- Anchors the hooks of the tension spring that holds a sweeper's side brush arm out. One peg stands at each end of the spring, and both should be the same piece.
- Datum: the spring's centre line, which is level. The pegs are upright.
- First place: against the end of an 8 thick steel plate on edge, which reaches from 56 to 20 below the datum.
- Second place: in a hole through a 6 thick level plate, whose underside is 68 below the datum.
- Spring wire 4 thick; pull 200 N with the arm out, 330 N with it pushed in.
- The hook swivels on the peg and must not climb.
- 240 a year.

The same piece has to offer the hook at two heights, 56 and 68 mm above its foot, so it has two grooves. Each is 4.4 mm wide for the 4 mm wire and 2 mm deep, which keeps the hook from climbing.

The second place is the harder one. The hook pulls 62 mm above the plate: 330 × 62 = 20.5 N m. On a 14 mm bar that is 76 MPa. The unused lower groove leaves 10 mm of metal, but only 14 mm below the hook, so it sees 48 MPa. S235 is enough, and it welds without trouble.

The peg is 86 mm long, and in the second place 18 mm of it stand above the spring's centre line. At six times its diameter it would bend away from the tool, so it is turned against the tailstock, and a centre hole stays in its top. It is a common 60° centre hole, 4.25 mm across and 4.6 mm deep with its 2 mm pilot. In a plain 90° cone the tailstock's 60° centre would find no seat, and would bear on its point alone.

CAD program (CadQuery, mm):

```python
"""Spring peg, upright, with its foot on z = 0.

The spring's centre line lies at z = 56 in the first place and at z = 68 in the second.
ARM_Z, NOSE_Z and SPRING_Z are heights above the floor.
"""

import math
import cadquery as cq

ARM_Z = 138
NOSE_Z = (150, 186)
PEG_D = 14
SPRING_Z = 206

CENTRE_D, PILOT_D, PILOT_DEPTH = 4.25, 2, 4  # the pilot's depth is from the end face, without the drill's point


def centre_hole(end):
    """A 60° seat for the tailstock's centre, and the pilot that clears its point."""
    mouth, pilot = CENTRE_D / 2, PILOT_D / 2
    return [
        (mouth, end),
        (pilot, end - (mouth - pilot) / math.tan(math.radians(30))),
        (pilot, end - PILOT_DEPTH),
        (0, end - PILOT_DEPTH - 0.6 * pilot),
    ]


r, length = PEG_D / 2, SPRING_Z - ARM_Z + 18
grooves = [
    corner
    for z in (SPRING_Z - NOSE_Z[0], SPRING_Z - ARM_Z)
    for corner in ((r, z - 2.2), (r - 2, z - 2.2), (r - 2, z + 2.2), (r, z + 2.2))
]

result = (
    cq.Workplane("XZ")
    .polyline([(0, 0), (r - 0.5, 0), (r, 0.5), *grooves, (r, length - 1), (r - 1, length), *centre_hole(length)])
    .close()
    .revolve(360, (0, 0, 0), (0, 1, 0))
)
```
